Pulling this part frees a plug-in transceiver from its cage, by lifting two spring flaps out of the body's sides. Datum, mm: tail, middle, underside.
- Body sides at |y|=9.175, with side grooves z=1.05–7, cut in to |y|=7.9 up to x=40 and to 8.6 from x=43.8. Flap tips stand at x=33.8, up to 0.8 inside the sides, and must come flush; a slot at z=2.75–5.2 lets something reach under them from x=31.5.
- Nose: top z=10.15 from x=65 to 72.5, its sides cut in to |y|=8.6 right up to the top, with a step up at x=65 as home stop.
- Forward stop: slots below z=1.05, |y|=7.9–8.47, x=34.2–38.9.
- Return springs, Ø1.5, push toward the tail at x=50.9, |y|=7.85, z=1.9, with up to 3.9 N each.
- A plastic handle is moulded on from x=73.8, |y|=7.7–9.4, z=0.9–8.9.
- Stroke 2 mm; a 90 N yank at the stop.
- 200,000 a year.

One strip can do all of this, so I stamp it from 0.4 mm half-hard stainless 304 in a progressive die. Two arms lie flush in the grooves and a bridge joins them over the nose; its rear edge is the home stop.

Each arm dips 0.8 to make room for the flap, then ends in a narrow tongue rising at 25 degrees. That slope is 1.7 mm long, so the 2 mm stroke brings its flat top under the flap. An ear below the arm meets the slot's end after 2 mm. A lug, bent inward with a slit above it, takes the spring.

In a 90 N yank the dip is the worst place: 45 N x 0.8 mm over 0.15 mm³ is about 240 MPa, against 760 MPa yield. In front of the nose each arm jogs 0.45 inward, so plastic can cover both faces, and five 1.4 mm holes key it.

CAD program (CadQuery, mm):

```python
"""Release slider."""

from math import radians, tan
import cadquery as cq

HALF = 18.35 / 2
STOP_X = 4.2
SHOULDER_X = STOP_X + 29.6
STEP_X = 65
NOSE_X = 72.5
NOSE_Z = 10.7
SPLIT_Z = 2.75
RUN = 0.15
SHEET = 0.4
BEND_R = 0.5
ARM_LOW, ARM_HIGH, ARM_END = 1.2, 6.85, SHOULDER_X + 0.2
DIP, DIP_X, DIP_ANGLE = 0.8, 41.5, 12  # the arm dips inward to let the cage's flap in
TONGUE_X, TONGUE_FOOT, TONGUE_ANGLE, TONGUE_LOW, TONGUE_HIGH = 31.7, 34, 25, SPLIT_Z + RUN, 5.05  # lifts the flap off the shoulders
EAR_X, EAR_END, EAR_Z = 34.5, 36.9, 0.3  # ends the stroke and holds the arm in, in a slot of the lower shell
LUG_ROOT, NOTCH_END, LUG_HIGH, LUG_Y = 50, 52.7, 2.55, 7.2  # lug for the spring
SLIT = 0.5  # relief over the lug, as wide as a punch
TANG_X, TANG_LOW, TANG_HIGH, JOG, JOG_ANGLE = 72.9, 2.1, 8.0, 0.45, 30
TANG_KNEE, TANG_END, TANG_TOE = 78, 82, 6.2  # the tang's lower edge rises toward its end, as the handle's does
TANG_HOLE, TANG_HOLES = 1.4, [(75.4, 4.2), (77.9, 4.2), (75.4, 6.7), (77.9, 6.7), (80.4, 6.7)]  # key the handle
SPRING_X = LUG_ROOT + BEND_R + SHEET


def outline(corners):
    """A face through corners (u, v), rounded where a corner has a radius as its third number."""
    wire = cq.Wire.makePolygon([cq.Vector(*c[:2]) for c in corners], close=True)
    sketch = cq.Sketch().face(wire)
    for u, v, radius in (c for c in corners if len(c) == 3):
        sketch = sketch.vertices(cq.selectors.NearestToPointSelector((u, v, 0))).fillet(radius).reset()
    return sketch


def arm_line():
    """The middle line of an arm, from the tongue to the tang: its corners (x, y)."""
    outer = HALF - SHEET / 2
    return [(TONGUE_X, outer), (TONGUE_FOOT - DIP / tan(radians(TONGUE_ANGLE)), outer), (TONGUE_FOOT, outer - DIP),
            (DIP_X - DIP / tan(radians(DIP_ANGLE)), outer - DIP), (DIP_X, outer),
            (TANG_X, outer), (TANG_X + JOG / tan(radians(JOG_ANGLE)), outer - JOG), (TANG_END, outer - JOG)]


def arm_edges(lug_tip=LUG_ROOT):
    """An arm's lower edge, and its upper edge behind and before the bridge: corners (x, z, radius) from the tongue to the tang."""
    relief = LUG_ROOT - 0.6 * SHEET
    lower = [(TONGUE_X, TONGUE_LOW, 0.3), (ARM_END, TONGUE_LOW), (ARM_END, ARM_LOW), (EAR_X, ARM_LOW), (EAR_X, EAR_Z, 0.2), (EAR_END, EAR_Z),
             (EAR_END, ARM_LOW, RUN), (lug_tip, ARM_LOW), (lug_tip, LUG_HIGH), (relief, LUG_HIGH, 0.2), (relief, LUG_HIGH + SLIT, 0.2),
             (NOTCH_END, LUG_HIGH + SLIT, 0.6), (NOTCH_END, ARM_LOW, 0.8), (NOSE_X, ARM_LOW, 0.3), (NOSE_X, TANG_LOW, 0.2),
             (TANG_KNEE, TANG_LOW, 1), (TANG_END, TANG_TOE, 0.5)]
    rear = [(TONGUE_X, TONGUE_HIGH, 0.3), (ARM_END, TONGUE_HIGH), (ARM_END, ARM_HIGH, 0.3), (STEP_X, ARM_HIGH)]
    front = [(NOSE_X, TANG_HIGH, 0.5), (TANG_END, TANG_HIGH, 0.5)]
    return lower, rear, front


def strip(corners, thickness, radius):
    """The section of a strip that is bent along its middle line, with an inside radius."""
    points = [cq.Vector(*c) for c in corners]
    normals = [(b - a).normalized().cross(cq.Vector(0, 0, -1)) for a, b in zip(points, points[1:])]
    left, right = [], []
    for point, n, m in zip(points, normals[:1] + normals, normals + normals[-1:]):
        miter = (n + m) * (thickness / 2 / (1 + n.dot(m)))
        a, b = point + miter, point - miter
        turn = n.cross(m).z
        if abs(turn) < 1e-6:  # an end of the strip
            left.append((a.x, a.y))
            right.append((b.x, b.y))
        else:
            left.append((a.x, a.y, radius if turn > 0 else radius + thickness))
            right.append((b.x, b.y, radius + thickness if turn > 0 else radius))
    return outline(right + left[::-1])


lower, rear, front = arm_edges()
bend_z, outer = NOSE_Z - SHEET - BEND_R, HALF - SHEET / 2

side = lower + front[::-1] + [(NOSE_X, bend_z), (STEP_X, bend_z)] + rear[::-1]
profile = cq.Workplane("XZ").placeSketch(outline(side)).extrude(10, both=True)
holes = (
    cq.Workplane("XZ", origin=(0, outer, 0))
    .pushPoints(TANG_HOLES)
    .circle(TANG_HOLE / 2)
    .extrude(1.5, both=True)
)

lug_x = SPRING_X - SHEET / 2
lug = (
    cq.Workplane("XY", origin=(0, 0, ARM_LOW))
    .placeSketch(strip([(LUG_ROOT - 1, outer), (lug_x, outer), (lug_x, LUG_Y)], SHEET, BEND_R))
    .extrude(LUG_HIGH - ARM_LOW)
)

top = NOSE_Z - SHEET / 2
bridge = (
    cq.Workplane("YZ", origin=(STEP_X, 0, 0))
    .placeSketch(strip([(-outer, bend_z - 1), (-outer, top), (outer, top), (outer, bend_z - 1)], SHEET, BEND_R))
    .extrude(NOSE_X - STEP_X)
)

arm = (
    cq.Workplane("XY")
    .placeSketch(strip(arm_line(), SHEET, BEND_R))
    .extrude(NOSE_Z)
    .intersect(profile)
    .cut(holes)
    .union(lug)
)

result = arm.union(arm.mirror("XZ")).union(bridge)
```
